Design the arm that carries one motor of a 5-inch quadcopter. Put the origin on the motor's axis, with x pointing outwards.

The motor is 28 mm across and sits on four M3 screws on a 16 mm circle; its shaft end needs a 7 mm opening. The root is clamped between two flat plates that end at x = -75. Two M3 screws pass through at (-81.5, -5.4) and (-84.3, 6.7). They are also all that locates the arm, and the motor should swing as little as possible. The neighbouring arm's root meets this one on the line from (-95.2, 7.9) to (-91.9, 13.5).

Thrust is 15 N upward. In a crash the outer tip takes 100 N upward, and the tip must meet obstacles before the motor does. Two of the four corners are mirror images of the others, yet the customer wants one spare for all. That makes 20,000 a year.

The crash sizes it. With the tip 25 mm past the motor's axis, 100 N makes 10 N m where the arm leaves the clamp. In 5 mm plate, 10.9 mm wide there, that is about 220 MPa. Carbon-epoxy sheet with its fibres lengthwise bears 600 MPa, and it is light. The moment falls towards the motor, so the shank tapers from 11 to 8 mm.

Past the motor the plate runs on into a pointed guard, opened by a window to save weight. The tip stands 11 mm beyond the motor's 14 mm radius.

For the mirrored corners the arm is simply turned over. So both faces get the same 0.4 mm chamfer, and the root holes have lead-ins on both sides. Those holes are 3.05 mm, because the screws are the only dowels; the motor holes are 3.2 mm. The plate is routed, with inside corners of at least 1.2 mm radius.

The root screws alone leave the motor too much swing. Their threads measure 2.87 to 2.98 mm, and they have play in both the arm and the plate under it. At worst the arm turns 1.6 degrees either way, which moves the motor, 83 mm from the screws, by over 2 mm. So a jig must hold the arm by its motor holes while the root screws are tightened. From then on only the clamp's friction keeps it from turning, and after a crash it must be lined up again.

CAD program (CadQuery, mm):

```python
"""Arm. One piece for all four corners: two of them lie turned over."""

import math
import cadquery as cq

ARM_T = 5
ARM_CHAMFER = 0.4
ARM_CORNER_R = 1.2  # least inside radius of the arms
LEAD_IN = 0.3  # where a screw, nut or tab enters
M3_HOLE = 3.2
ROOT_HOLE = 3.05  # in arm and bottom plate: the two screws are the arm's dowels; their threads measure 2.87 to 2.98 mm, which lets it turn 0.6 to 1.6 degrees either way
ROOT_MOUTH_D = ROOT_HOLE + 2 * LEAD_IN
MOTOR = (86, 72.5)
OUTER_SCREW = (18.5, 26.5)
INNER_SCREW = (10, 35.5)
ARM_ANGLE = 30.5
MOTOR_PCD = 16  # motor base 16 x 16: four M3 on a 16 mm circle
SHAFT_RELIEF_D = 7.5
ARM_BLADE = [(-76, 5.5, 4), (-14.5, 4, 10), (-8, 11, 2), (-3.5, 10, 2), (-1.5, 7.5, 2), (1.5, 7.5, 2), (3.5, 10, 2),
             (8, 10.5, 1.5), (10, 8.5, 2), (19.5, 6, 20), (26.5, 0, 2.5)]
GUARD_WINDOW = [(8.5, 0, ARM_CORNER_R), (13, 3.5, 2), (19, 1.5, ARM_CORNER_R)]
ROOT_GAP = 0.05  # the two roots of a pair butt within the play of their screws
ROOT_FRONT = [(22.5, 25.5, 3), (19.5, 21.5, 2.5), (4, 30.5, 5)]  # in plan, shared with the clamp plate
ROOT_BUTT = [(ROOT_GAP / 2, 31, 0.6), (ROOT_GAP / 2, 37.5, 0.6)]
ROOT_BACK = [(4, 38, 6), (9, 40, 6)]


def flip(corners, x=-1, y=1):
    """The corners with x and y multiplied by the signs given, in reverse order."""
    return [(x * u, y * v, r) for u, v, r in reversed(corners)]


def on_arm(x, y):
    """A place measured from the quadcopter's centre, turned into this arm's coordinates."""
    dx, dy = x - MOTOR[0], y - MOTOR[1]
    c, s = math.cos(math.radians(ARM_ANGLE)), math.sin(math.radians(ARM_ANGLE))
    return dx * c + dy * s, dy * c - dx * s


def profile(corners):
    """The closed outline through the corners, each rounded with its radius."""
    points = [cq.Vector(x, y) for x, y, _ in corners]
    arcs = []
    for k, (point, (_, _, radius)) in enumerate(zip(points, corners)):
        back, on = ((points[(k + step) % len(points)] - point).normalized() for step in (-1, 1))
        half = back.getAngle(on) / 2
        reach = radius / math.tan(half)
        crown = point + (back + on).normalized() * (radius / math.sin(half) - radius)
        arcs.append((point + back * reach, crown, point + on * reach))
    last = arcs[-1][2]
    outline = cq.Workplane("XY").moveTo(last.x, last.y)
    for start, crown, end in arcs:
        outline = outline.lineTo(start.x, start.y).threePointArc(crown, end)
    return outline.close()


ROOT = [(*on_arm(x, y), r) for x, y, r in ROOT_FRONT + ROOT_BUTT + ROOT_BACK]
ROOT_HOLES = [on_arm(*OUTER_SCREW), on_arm(*INNER_SCREW)]
MOTOR_SQUARE = MOTOR_PCD / math.sqrt(2)

window = profile(GUARD_WINDOW + flip(GUARD_WINDOW[1:], 1, -1)).extrude(ARM_T)

arm = (
    profile(ROOT + ARM_BLADE + flip(ARM_BLADE[:-1], 1, -1))
    .extrude(ARM_T)
    .faces("|Z")
    .edges()
    .chamfer(ARM_CHAMFER)
    .cut(window)
)
arm = arm.faces(">Z").workplane(origin=(0, 0, 0)).hole(SHAFT_RELIEF_D)
arm = (
    arm.faces(">Z")
    .workplane(origin=(0, 0, 0))
    .rect(MOTOR_SQUARE, MOTOR_SQUARE, forConstruction=True)
    .vertices()
    .hole(M3_HOLE)
)
arm = (
    arm.faces(">Z")
    .workplane(origin=(0, 0, 0))
    .pushPoints(ROOT_HOLES)
    .cskHole(ROOT_HOLE, ROOT_MOUTH_D, 90)
)
# seen from below, y runs the other way
arm = (
    arm.faces("<Z")
    .workplane(origin=(0, 0, 0))
    .pushPoints([(x, -y) for x, y in ROOT_HOLES])
    .cskHole(ROOT_HOLE, ROOT_MOUTH_D, 90)
)

result = arm
```
